- Purpose: cover the screws where a robot's arm tube meets its end flange, keep spatter and dust off them, and let a mechanic reach them without tools.
- Datum: the flange's face against the joint; distances run along the tube.
- Flange: rim 112 mm across, from 0 to 8 mm.
- Twelve screw heads on it reach 109 mm across and end at 12 mm.
- Tube: 90 mm outside, from 8 mm onward. Six flush screw heads, 9 mm wide, are centred at 16 mm.
- At one of the tube's two ends a cable tie, 3.6 mm wide and centred at 31 mm, holds a hose pack to the tube.
- The cover is slipped on the tube before the flanges are joined, and stays there for life.
- No load; people brush against it, and sparks land on it.
- Needed: 3,000 a year.

A rigid cover would need a split and screws of its own. A stretched ring needs neither, and silicone stands heat and sparks better than most rubbers. It is pressed in a two-plate mould.

The ring must hold at both ends. Its wide end is moulded 109.7 mm inside for the 112 mm rim, and its lip 87.7 mm for the 90 mm tube. Both are stretched 2.3 mm, 2 to 3%: enough to grip, yet little enough to push back along the tube by hand.

The ring must move over 20 mm to bare the screws. At the end with the hose pack, a plain cable tie would stop it after 4 mm, and a mechanic would have to cut the tie first. So the hose pack's designer is asked for a releasable tie in the same place, at most 8 mm wide, which opens by hand and lets the hose pack be lifted aside. Even at that width it lies 2 mm clear of the ring. Until that tie replaces the plain one, the need is missed at this end: its screws can't be reached without tools.

The straight band is 14 mm long and covers the flange and the heads behind it. From there the ring tapers to 94 mm at 25 mm. The lip touches the tube only over its last 3 mm, beyond the flush screws, which end at 20.5 mm. The taper leaves only a 3 mm edge for spatter to collect on.

The model, in CadQuery:

```python
"""Collar."""

import cadquery as cq

TUBE_D, COLLAR_D, COLLAR_BAND, COLLAR_HIGH, COLLAR_WALL = 90, 119, 14, 25, 3.5
COLLAR_STRETCH = 2.3


def corners(outline):
    """(radius, z) of an outline given as (diameter, z) or (diameter, z, chamfer)."""
    plain, points = [cq.Vector(p[0] / 2, p[1]) for p in outline], []
    for k, (p, here) in enumerate(zip(outline, plain)):
        sides = (plain[k - 1], plain[(k + 1) % len(plain)])
        points += [here + (side - here).normalized() * p[2] for side in sides] if len(p) > 2 else [here]
    return [(p.x, p.y) for p in points]


def turned(outline):
    return cq.Workplane("XZ").polyline(corners(outline)).close().revolve(360, (0, 0, 0), (0, 1, 0))


def collar_outline():
    """It is captive on the tube, grips by its stretch, and is pushed back by hand to reach the screws."""
    inside, lip = COLLAR_D - 2 * COLLAR_WALL - COLLAR_STRETCH, TUBE_D - COLLAR_STRETCH
    return [(inside, 0), (COLLAR_D, 0), (COLLAR_D - 0.5, COLLAR_BAND, 1), (TUBE_D + 4, COLLAR_HIGH), (lip, COLLAR_HIGH),
            (lip + 0.1, COLLAR_HIGH - 3), (inside - 0.4, COLLAR_BAND - 1)]


result = turned(collar_outline())
```
